- In a three-pole fused knife switch, this part carries one blade's pivot and passes its current, 30 A continuous, to the fuse clip in front.
- Datum: the pivot axis, on the pole's centre plane. The blade is 3 mm thick, centred on that plane, and swings 45° upward. Its pivot pin ends in a 4 mm tail.
- The fuse clip's foot sits 25.5 mm below the axis, with its M5 screw 19 mm in front. A second M5 screw is available 18 mm behind.
- The moulded base can be recessed under the part. Room there: 55 mm along the blade, from 28 mm in front of the axis, and 12.5 mm to the left and 8.5 mm to the right of the centre plane.
- Load: with a welded contact and a hard pull on the handle, about 670 N at the middle pole's pivot, along the closed blade.
- Keep current density below 2 A/mm². Indoors.
- 6,000 a year.

The post has to hold a pivot 25.5 mm above the clip's seat and carry 30 A between them. One piece of copper does both, so there is no extra joint to heat up. It is laser cut, bent once and tinned.

The upright is 16 mm wide and rises from the middle of the foot, its face against the blade. A screw on either side of it resists tipping: 670 × 28 / 37 = 507 N at each. How the copper stands that with a welded blade is to be tested.

Freeing the upright takes a 21 mm long notch out of the foot, which leaves 2.5 mm of relief at each end of the bend. All the current then passes a 10 mm strip beside the notch. At 2.5 mm thick that is 25 mm², or 1.2 A/mm². In 1.5 mm sheet it would be 2 A/mm², right at the limit. The foot reaches 12 mm to the left to make room for this strip. The inside bend radius is 2.5 mm, one thickness.

CAD program (CadQuery, mm):

```python
"""Hinge post. The origin is on the foot's underside, 28 mm straight below the pivot axis; x runs to the right, y to the rear, z up."""

import cadquery as cq

SHEET = 1.5
M5_HOLE = 5.5
RIVET_TAIL = 4
LINER = (204, 287, 1.5)
BASE_H = 25
SEAT = 1
BASE_TOP = SHEET + LINER[2] + BASE_H
COPPER = 1.5
STRAP = 16
STRAP_TOP = BASE_TOP - SEAT + COPPER
LINE_CLIP_Y = 215
POST_T, POST_SIDE, POST_SCREW = 2.5, -12, 18
PIVOT_Y = 234
PIVOT_Z = 54
BLADE = (78, 14, 3)


def patch(x0, x1, y0, y1, r):
    """A plate from edge to edge with rounded corners."""
    return (
        cq.Workplane("XY", origin=(x0, y0, 0))
        .box(x1 - x0, y1 - y0, POST_T, centered=False)
        .edges("|Z")
        .fillet(r)
    )


height, face = PIVOT_Z - STRAP_TOP + POST_T, BLADE[2] / 2 + POST_T
top = height + 7
bend = 2 * POST_T  # outside radius

plate = patch(POST_SIDE, STRAP / 2, LINE_CLIP_Y - PIVOT_Y - 8, POST_SCREW + 8, 1.5).cut(
    patch(-2, STRAP, -STRAP / 2 - POST_T, STRAP / 2 + POST_T, 1.2)
)

upright = (
    cq.Workplane("XZ")
    .moveTo(POST_SIDE, 0)
    .lineTo(face - bend, 0)
    .tangentArcPoint((face, bend), relative=False)
    .lineTo(face, top)
    .lineTo(face - POST_T, top)
    .lineTo(face - POST_T, bend)
    .tangentArcPoint((face - bend, POST_T), relative=False)
    .lineTo(POST_SIDE, POST_T)
    .close()
    .extrude(STRAP / 2, both=True)
    .edges("|X")
    .edges(">Z")
    .fillet(6)
)

screw_holes = (
    cq.Workplane("XY")
    .pushPoints([(0, LINE_CLIP_Y - PIVOT_Y), (0, POST_SCREW)])
    .circle(M5_HOLE / 2)
    .extrude(POST_T)
)
rivet_hole = (
    cq.Workplane("YZ", origin=(0, 0, height))
    .circle((RIVET_TAIL + 0.1) / 2)
    .extrude(face)
)

result = plate.union(upright).cut(screw_holes).cut(rivet_hole)
```
